Please design the rear cover of a stabilised camera ball on a survey drone. It closes the ball and holds the weight that balances it about its tilt axis.

From the ball's centre, in mm, x along the tilt axis, y aft, z up:
- The front shell ends at y 22. It has 62 outer radius and flat sides at x ±43. Its 1.8 pilot holes are at z ±47. Round the upper one is a seat 5.4 wide and 1.8 deep; round the lower one, a slot 1 longer in z.
- The weight is a brass cylinder, 16 x 35, 60 g, lying along x at y 36.5, z 32.5. It goes in from the front.
- The camera reaches y 36 between z −34 and 10. A controller above it reaches y 33 and z 19.
- The yoke's bow passes outside at radius 63.

Loads reach 3 g, with light rain. One per aircraft, 40 a year.

The cover continues the front shell: 62 mm radius, flat sides at x ±43 and a 1.6 mm wall. That leaves 1 mm to the yoke's bow. It is a deep, open bowl with solid seats inside, which PA12 powder printing makes without a mould and without trapped powder.

At z ±47, solid posts 8 mm wide take the screws. Holes of 2.7 mm clear a 2.2 mm thread, and the heads sit 2 mm behind the joint, sunk below the surface. Each post has a spigot, 5 mm in diameter and 1.5 mm long. The upper one fits the round seat and locates the cover. The lower one can shift in its slot, so a small error in the printed pitch does not jam the joint.

The joint itself is a plain butt, 1.6 mm wide, with no lip, and the controller lies right under it. Fitted dry, it would let light rain creep in, so a 1 mm bead of neutral-cure silicone goes round the rim as the cover is fitted, and is wiped flush outside. The screws' holes lead past that bead to its inner side, and face up when the camera looks down, so each screw also has a dab of the silicone under its head. To be opened, the ball must first come out of the yoke, whose bow bars the cover's way aft. Then both screws come out and a thin blade slits the bead; the cover goes back on with fresh silicone.

The weight lies in a half-round trough of 16.4 mm diameter, in a solid bed 20 mm wide, and is bonded there. At 3 g it pulls with only 1.8 N.

The part in build123d (millimetres):

```python
"""Ball back."""

from build123d import *

BOND = 0.2
BALL_R = 62
BALL_HALF = 43
BALL_WALL = 1.6
BALL_SPLIT = 22  # the joint is sealed with silicone as the cover is fitted: a 1 mm bead round the rim, a dab under each screw's head
TAPPING_HOLE = 2.7
BACK_SPIGOT = (5, 1.5)
BACK_POST_Z = 42
BALANCE, BALANCE_AT = (16, 35), (36.5, 32.5)  # brings the ball's centre of mass onto the tilt axis
CUT = Mode.SUBTRACT
HERE = Location()
ALONG_X, ALONG_Y = Rot(0, 90, 0), Rot(-90, 0, 0)  # turn a feature's Z onto X or Y


def both_ways(half):
    return -half, half


def block(xs, ys, zs, *places, mode=Mode.ADD):
    solid = Solid.make_box(xs[1] - xs[0], ys[1] - ys[0], zs[1] - zs[0], Plane(origin=(xs[0], ys[0], zs[0])))
    add([at * solid for at in places or [HERE]], mode=mode)


def boss(d, z0, z1, *places, mode=Mode.ADD):
    solid = Solid.make_cylinder(d / 2, z1 - z0, Plane(origin=(0, 0, z0)))
    add([at * solid for at in places or [HERE]], mode=mode)


def bore(d, z0, z1, *places):
    boss(d, z0, z1, *places, mode=CUT)


BACK_SCREWS = [Pos(0, BALL_SPLIT, z) * ALONG_Y for z in both_ways(47)]
BALANCE_SEAT = Pos(0, *BALANCE_AT) * ALONG_X


def ball_body(wall, y0, y1):
    half = BALL_HALF - wall
    return ALONG_X * Solid.make_sphere(BALL_R - wall) & Solid.make_box(2 * half, y1 - y0, 140, Plane(origin=(-half, y0, -70)))


with BuildPart() as room:
    add(ball_body(BALL_WALL, BALL_SPLIT - 1, 70))
    block(both_ways(4), (BALL_SPLIT - 2, 60), (BACK_POST_Z, 70), HERE, Rot(0, 180, 0), mode=CUT)
    block(both_ways(10), (BALANCE_AT[0], 70), (BALANCE_AT[1] - BALANCE[0] / 2 - 2, 70), mode=CUT)
with BuildPart() as back:
    add(ball_body(0, BALL_SPLIT, 70))
    add(room.part, mode=CUT)
    boss(BACK_SPIGOT[0], -BACK_SPIGOT[1], 0, *BACK_SCREWS)
    bore(TAPPING_HOLE, -2, 3, *BACK_SCREWS)
    bore(4.8, 2, 30, *BACK_SCREWS)
    bore(BALANCE[0] + 2 * BOND, *both_ways(BALANCE[1] / 2 + BOND), BALANCE_SEAT)

result = back.part
```
